Three M8 plugs bring sensor signals into the fixed housing of a swivel drive. They are wired on the bench and go in together on this carrier. Datum: outer face z = 0, axis in the middle.

- Seat in the housing: 34.2 mm bore, 6 mm deep, with a shoulder of 32 mm inside diameter behind it.
- Plugs: panel thread M8 × 0.5, 6 mm long, with a 10 mm hexagon on the outer face. A spanner and the cables' coupling nuts need room between them.
- Leads leave from the back, 12 in all.
- An M2.5 set screw comes in radially, 3 mm behind the outer face; its tip reaches 15.4 mm from the axis.
- It must resist pulls on the cables and come out again for repair.
- Indoors, −10 to +60 °C; 1,200 a year.

The set screw comes from the side, so the insert needs something for it to hold in. A groove turned right round, 30.8 mm in diameter and 2.65 mm wide, takes the screw at any angle. Its flank holds the insert when someone pulls a cable, and nothing has to be lined up before the screw goes in.

That makes it a turned part: 6061 bar, turned and parted, then tapped three times and anodised. It is 34.1 mm across for an easy fit in the seat, with chamfers on both edges, and 6 mm thick to use the plugs' whole thread.

The plugs sit on an 8.5 mm radius, 120° apart. Their centres are then 14.7 mm from each other, and even corner to corner the hexagons, 11.5 mm wide, keep about 3 mm. Between each thread and the groove 2.9 mm of metal remains.

The model, in build123d:

```python
"""Plug insert."""

from math import cos, radians, sin
from build123d import *

LEAD = 0.3  # chamfer at the mouth of a fit
INSERT_D = 34.1
INSERT_T = 6
INSERT_GROOVE_D = 30.8
INSERT_GROOVE_W = 2.65
PLUG_R = 8.5
PLUG_ANGLE = 23
PANEL_THREAD = 8
DOWN = (0, 0, -1)


def polar(r, angle):
    return r * cos(radians(angle)), r * sin(radians(angle))


PLUGS = [polar(PLUG_R, 180 - PLUG_ANGLE - 120 * k) for k in range(3)]


def half_section(outline):
    """The half section of a round piece from its (diameter, z) corners."""
    with BuildSketch(Plane.XZ) as section:
        Polygon(*[(d / 2, z) for d, z in outline], align=None)
    return section.sketch


def holes(places, way, steps):
    """Cuts a stepped hole, given as (diameter, depth) corners, from each place along way."""
    outline = [(0, 0), *steps] + [(0, steps[-1][1])] * (steps[-1][0] > 0)
    with BuildPart(mode=Mode.PRIVATE) as cutter:
        revolve(half_section(outline), Axis.Z)
    add([Plane(place, z_dir=way).location * cutter.part for place in places], mode=Mode.SUBTRACT)


def level(points, z):
    return [(x, y, z) for x, y in points]


def plain(d, depth, start=0):
    return [(d, start), (d, depth)]


def groove(outside, d, middle, width):
    return [(outside, middle - width / 2), (d, middle - width / 2), (d, middle + width / 2), (outside, middle + width / 2)]


with BuildPart() as insert:
    revolve(half_section([(0, -INSERT_T), (INSERT_D - 2 * LEAD, -INSERT_T), (INSERT_D, LEAD - INSERT_T), *groove(INSERT_D, INSERT_GROOVE_D, -INSERT_T / 2, INSERT_GROOVE_W), (INSERT_D, -LEAD), (INSERT_D - 2 * LEAD, 0), (0, 0)]), Axis.Z)
    holes(level(PLUGS, 0), DOWN, plain(PANEL_THREAD, INSERT_T))  # M8 x 0.5

result = insert.part
```
